- Presses the packing round a valve's stem and carries the stem's upper bush.
- Heights from the ball's centre; y across the pipe.
- Packing box: 40 bore, mouth at 86. New packing ends at 80; at least 3 mm of take-up is wanted.
- Two M12 studs at y = ±36, with nuts on top.
- Stem: 24.9. Lower bush at 57–67; the upper one, 25 × 28 × 10, should be as far from it as possible.
- A stop plate turns with its underside at 120. It strikes the nuts at the ends of travel, so they must stand beside it; 100 N·m is carried back through gland and studs.
- Plant air, −20 to 150 °C.
- Yearly need: 1,000.

The top goes at 119, 1 mm under the stop plate. This puts the nuts in the plate's path and lets the upper bush sit at 109–119, 52 mm from the lower one between centres.

The nose is 39.8 mm across and starts at 80, so it enters the box by 6 mm. A 44 mm shoulder at 90 leaves 4 mm to follow the packing.

On top, a 48 mm round middle runs by tangents into two ears of 10.5 mm radius. They are 12 mm thick, with 13.5 mm holes for the studs. The bore is 25.5 mm, so only the bush touches the stem.

Ears, middle and long follower in one piece would mean much cutting from bar. Investment casting in steel gives the outline and a cored bore. The follower is turned first, then gripped to bore the bush's seat true to it.

The model, in OpenSCAD:

```openscad
// Gland.

$fn = 96;

M12_CLEAR = 13.5;
EDGE = 0.5;
BUSH_D = 28;
BUSH_L = 10;
RETAINER_TOP = 67;
BOX_D = 40;
NOSE_D = BOX_D - 0.2;
CHEVRON_T = 2.5;
CHEVRONS = 3;
TOP_RING_T = 4.5;
WASHER_T = 1;
PACKING_Z = RETAINER_TOP + WASHER_T;
TOP_RING_Z = PACKING_Z + CHEVRONS * CHEVRON_T;
GLAND_Z = TOP_RING_Z + TOP_RING_T;
FOLLOWER_D = 44;
FOLLOWER_Z = 90;
GLAND_TOP = 119;
GLAND_T = 12;
GLAND_D = 48;
GLAND_BORE = 25.5;
EAR_Y = 36;
EAR_R = 10.5;
EARS = [[0, -EAR_Y], [0, EAR_Y]];
eps = 0.01;

// A round middle and two ears, joined by tangents.
module gland_outline() {
    hull() {
        circle(d = GLAND_D);
        for (ear = EARS)
            translate(ear) circle(r = EAR_R);
    }
}

// A cylinder from foot up to the gland's top, chamfered at the foot.
module spigot(diameter, foot) {
    translate([0, 0, foot]) rotate_extrude()
        polygon([
            [0, 0],
            [diameter / 2 - EDGE, 0],
            [diameter / 2, EDGE],
            [diameter / 2, GLAND_TOP - foot],
            [0, GLAND_TOP - foot]
        ]);
}

module gland() {
    difference() {
        union() {
            translate([0, 0, GLAND_TOP - GLAND_T])
                linear_extrude(GLAND_T) gland_outline();
            spigot(FOLLOWER_D, FOLLOWER_Z);
            spigot(NOSE_D, GLAND_Z);
        }
        translate([0, 0, GLAND_Z - eps])
            cylinder(d = GLAND_BORE, h = GLAND_TOP - GLAND_Z + 2 * eps);
        translate([0, 0, GLAND_TOP - BUSH_L])
            cylinder(d = BUSH_D, h = BUSH_L + eps);
        for (ear = EARS)
            translate([ear[0], ear[1], GLAND_TOP - GLAND_T - eps])
                cylinder(d = M12_CLEAR, h = GLAND_T + 2 * eps);
    }
}

gland();
```
